A strawberry gripper pinches the stalk between two fingers and cuts it just above. Both fingers should be the same part, 2,000 a year. Let x run from the middle plane of the shut jaws and z from the robot's flange. The jaw offers a flat post at x = 18.5 that ends at z = 138, with M3 clearance holes at y ±4.5, z = 131, and 2 mm pins at z = 126.5 and 135.5. The jaw's deck below is at z = 120, with screw heads 2 mm high. A sponge pad, 18 × 8 × 5 mm, is bonded to the finger's inner face, which must lie at x = 4.3, from z = 175 to 193. A cutter plate lies on the flank at y = 5 of one finger and y = −5 of the other, from z = 175 to 202, with 2.2 mm tapping screws at (x, z) = (9, 181) and (7.6, 193). Pinch and cut together push with 27 N at z = 186. The tips work among wet leaves.

The finger is solid and up to 14 mm thick. A moulding that thick would sink, so it is printed in PA12 powder, which is light and does not rust.

Its foot starts at z = 124, clear of the jaw's screw heads, and lies flat on the post. Two holes take pressed-in M3 inserts, and two reamed holes take the pins.

It is 16 mm wide at the root and narrows to 10 mm from z = 166, which puts the flanks at y = ±5 for the cutter. The outer side tapers too, so the tip is only 6.2 mm thick and parts the leaves. The stress is highest at the step: 27 N × 20 mm over a 10 × 9.7 mm section gives 3.4 MPa. At the stalk the finger bends about 0.25 mm, which the cutter's overlap has to cover.

The pilot holes for the cutter's screws run right through. Turned half round, the same finger therefore takes its plate on the other flank.

The model, in CadQuery:

```python
"""Finger."""

import cadquery as cq

RAIL_BLOCK = 22.5  # miniature profile rail, size 7
JAW_GAP, JAW_POST, JAW_END = 1, 5, 138
JAW_SCREWS = (4.5, 131)
JAW_DOWEL = 2
PAD_THICK = 5  # firm closed-cell sponge, 150 kPa at 25%: 12 N pad on pad, 2 N on a 1.4 stalk
OVERLAP = 0.7  # how far each pad, the blade and the anvil pass the middle when the jaws are shut

FINGER_AT, FINGER_STEP, FINGER_END = 124, 166, 202
FINGER_ROOT, FINGER_TIP = 16, 10
FINGER_INNER = PAD_THICK - OVERLAP
FINGER_OUTER = (14, 10.5)
BLADE_SCREWS = [(9, 181), (7.6, 193)]

JAW_BACK = JAW_GAP + RAIL_BLOCK
FINGER_BACK = JAW_BACK - JAW_POST

JAW_SIDE = cq.Workplane("YZ", origin=(FINGER_BACK, 0, JAW_SCREWS[1]))
FINGER_SCREWS = [(JAW_SCREWS[0], 0), (-JAW_SCREWS[0], 0)]
FINGER_DOWELS = [(0, JAW_SCREWS[0]), (0, -JAW_SCREWS[0])]
FINGER_TOP = cq.Workplane(cq.Plane((0, FINGER_TIP / 2, FINGER_END), (1, 0, 0), (0, 1, 0)))  # one finger's cutter plate lies here, the other's on the flank at y = -5; in this frame y runs back from the tips
BLADE_POINTS = [(x, FINGER_END - z) for x, z in BLADE_SCREWS]  # staggered, so that a blade fits one way only
INSERT_D, INSERT_LENGTH = 4, 5

flank = (
    cq.Workplane("YZ")
    .polyline([
        (FINGER_ROOT / 2, FINGER_STEP - 4),
        (FINGER_ROOT / 2, FINGER_END),
        (FINGER_TIP / 2 - 2, FINGER_END),
        (FINGER_TIP / 2, FINGER_END - 4),
        (FINGER_TIP / 2, FINGER_STEP),
    ])
    .close()
    .extrude(FINGER_BACK)
)

finger = (
    cq.Workplane("XZ")
    .polyline([
        (8, FINGER_AT),
        (FINGER_BACK, FINGER_AT),
        (FINGER_BACK, JAW_END + 6),
        (FINGER_OUTER[0], FINGER_STEP),
        (FINGER_OUTER[1], FINGER_END),
        (FINGER_INNER, FINGER_END),
        (FINGER_INNER, JAW_END - 4),
        (8, FINGER_AT + 4),
    ])
    .close()
    .extrude(FINGER_ROOT / 2, both=True)
    .cut(flank)
    .cut(flank.mirror("XZ"))
)

# inserts
finger = finger.copyWorkplane(JAW_SIDE).pushPoints(FINGER_SCREWS).hole(INSERT_D, INSERT_LENGTH + 1.5)
# dowels, drilled 0.6 deeper than they are reamed
finger = finger.copyWorkplane(JAW_SIDE).pushPoints(FINGER_DOWELS).hole(JAW_DOWEL, 5.5 + 0.6)
# blade screws
finger = finger.copyWorkplane(FINGER_TOP).pushPoints(BLADE_POINTS).hole(1.7)

result = finger
```
